At the outer end of a mower's rotor, this part closes the bearing housing against dirt and keeps the bearing's outer ring in place. The housing's outer face is the datum: its bore is 85 mm, the ring's face lies 5 mm inside it, and four M6 holes, tapped 14 mm deep, stand on a 103 mm circle. The turning shaft carries a washer 54 mm across and a bolt head, which reach 8.5 mm outside the datum and must not touch. Stones, stumps and wet grass strike it, and 200 are needed a year.

One part has to press on a ring inside the housing and arch over a bolt head outside it. I turn it from a slug of S235, in which spigot, flange and dome come out concentric. A pressed cap would need a tool that 200 a year can't repay.

The spigot is 84.8 mm across, an easy fit in the 85 mm bore, and 5 mm long, to meet the bearing's ring. It is hollow to 74 mm, so it touches only the outer ring and leaves 10 mm round the washer.

The flange is 120 mm across and 6 mm thick, with four 6.6 mm holes. The dome rises 19 mm and is 4 mm thick at its end, which leaves 6.5 mm in front of the bolt head. Its side wall is 5 mm, heavy enough for stones, and a 3 mm chamfer takes off the corner that a stump would catch.

CAD program (CadQuery, mm):

```python
"""Bearing cover. Its spigot clamps the outer ring of the locating bearing."""

import cadquery as cq

CLEAR = {3: 3.4, 4: 4.5, 5: 5.5, 6: 6.6, 8: 9, 10: 11, 12: 13.5, 16: 17.5}
BIG_BEARING = (45, 85, 23)  # 2209, self-aligning
MOWER_X = 687
END_T = 8
END_X = MOWER_X + END_T
HOUSING_T = 16
BEARING_IN = 12
CAP_D = 120
CAP_PCD = 103
CAP_T = 6
DOME_D = 84
DOME_H = 19
DOME_T = 4

SHOULDER_X = END_X - BEARING_IN
RING_X = SHOULDER_X + BIG_BEARING[2]  # the locating bearing's outer face
CAP_SPIGOT = END_X + HOUSING_T - RING_X

spigot, inside = BIG_BEARING[1] - 0.2, DOME_D - 10

flange = cq.Workplane("XY").circle(CAP_D / 2).extrude(CAP_T).faces(">Z").edges().chamfer(1)
dome = cq.Workplane("XY").circle(DOME_D / 2).extrude(DOME_H).faces(">Z").edges().chamfer(3)
collar = cq.Workplane("XY").circle(spigot / 2).extrude(-CAP_SPIGOT).faces("<Z").edges().chamfer(0.5)
bore = (
    cq.Workplane("XY")
    .workplane(offset=-CAP_SPIGOT)
    .circle(inside / 2)
    .extrude(CAP_SPIGOT + DOME_H - DOME_T)
)
holes = (
    cq.Workplane("XY")
    .polarArray(CAP_PCD / 2, 0, 360, 4)
    .circle(CLEAR[6] / 2)
    .extrude(CAP_T, both=True)
)

result = flange.union(dome).union(collar).cut(bore).cut(holes)
```
